Three epoxy fuse wells slant out of the front of a transformer's oil tank. Each is held by its flange, and we need the part that clamps it: 900 a year.

Datum is the flat steel seat, 132 mm across. On it lies a rubber gasket, 5 mm thick, that must end up at 4 mm. Then comes the well's round flange, 88 mm in diameter and 12 mm thick. The seat has three M10 threads on a 111 mm circle; the bolts bring washers of 23 mm.

The well's tube, 44 mm thick, leans at 22.5°. Its axis crosses the seat's axis 5 mm above the seat, and its mouth is 36 mm further along. Your part has to go on straight over that mouth. Wells stand 140 mm apart.

Oil at 35 kPa pushes the flange outward with about 185 N (82 mm across the gasket). The air outside is damp, from −30 to +40 °C.

Epoxy cracks if a bolt bends its flange, and rubber creeps if it is crushed. So the ring lands metal on metal, and its depth sets the squeeze, not the fitter's torque.

- **Recess 89 mm across, 16 mm deep.** Flange and squeezed gasket add up to 12 + 4 = 16 mm. The skirt then meets the seat and carries the rest of the bolts' force.
- **Bore 72 mm.** The slanted mouth reaches 36 × sin 22.5° + 22 × cos 22.5° = 34.1 mm from the axis, so a radius of 36 passes over it with 1.9 mm to spare. The lip still holds 8 mm of the flange all round.
- **136 mm outside.** A washer reaches 55.5 + 11.5 = 67 mm from the axis and lies fully on the ring. Two neighbouring rings keep 4 mm apart.

I turn it from aluminium tube, which wastes little and doesn't rust in damp air. The lip is 4 mm thick, and three 11 mm holes clear the bolts.

The model, in FreeCAD:

```python
"""Clamp ring."""

import FreeCAD as App
import Part
from FreeCAD import Vector
from math import cos, radians, sin


def polar(r, angle):
    return r * cos(radians(angle)), r * sin(radians(angle))


CLEAR = {4: 4.5, 5: 5.5, 6: 6.6, 8: 9, 10: 11, 12: 13.5, 20: 21}
GASKET_GAP = 4
HV_STUDS = [polar(111 / 2, a) for a in (30, 150, 270)]
HV_FLANGE_D = 88
HV_FLANGE_T = 12
CLAMP_RING_T = 4
HV_FLANGE_TOP = GASKET_GAP + HV_FLANGE_T
RING_BORE = 72
RING_D = 136
BAIL_COLLAR_H = 12
BAIL_Z = HV_FLANGE_TOP + CLAMP_RING_T + BAIL_COLLAR_H / 2


def drill(shape, points, d, depth):
    return shape.cut([Part.makeCylinder(d / 2, depth, p) for p in points])


def ring_blank():
    """From the seat, on which its skirt is drawn down: that leaves the gasket 4 of its 5, in a closed groove."""
    top, bore, skirt = HV_FLANGE_TOP + CLAMP_RING_T, RING_BORE / 2, HV_FLANGE_D / 2 + 0.5
    ring = Part.makeCylinder(RING_D / 2, top)
    ring = ring.cut(Part.makeCylinder(skirt, HV_FLANGE_TOP))
    return ring.cut(Part.makeCylinder(bore, top))


part = ring_blank()
part = drill(part, [Vector(*at, 0) for at in HV_STUDS], CLEAR[10], BAIL_Z)

result = part.removeSplitter()
Part.show(result)
```
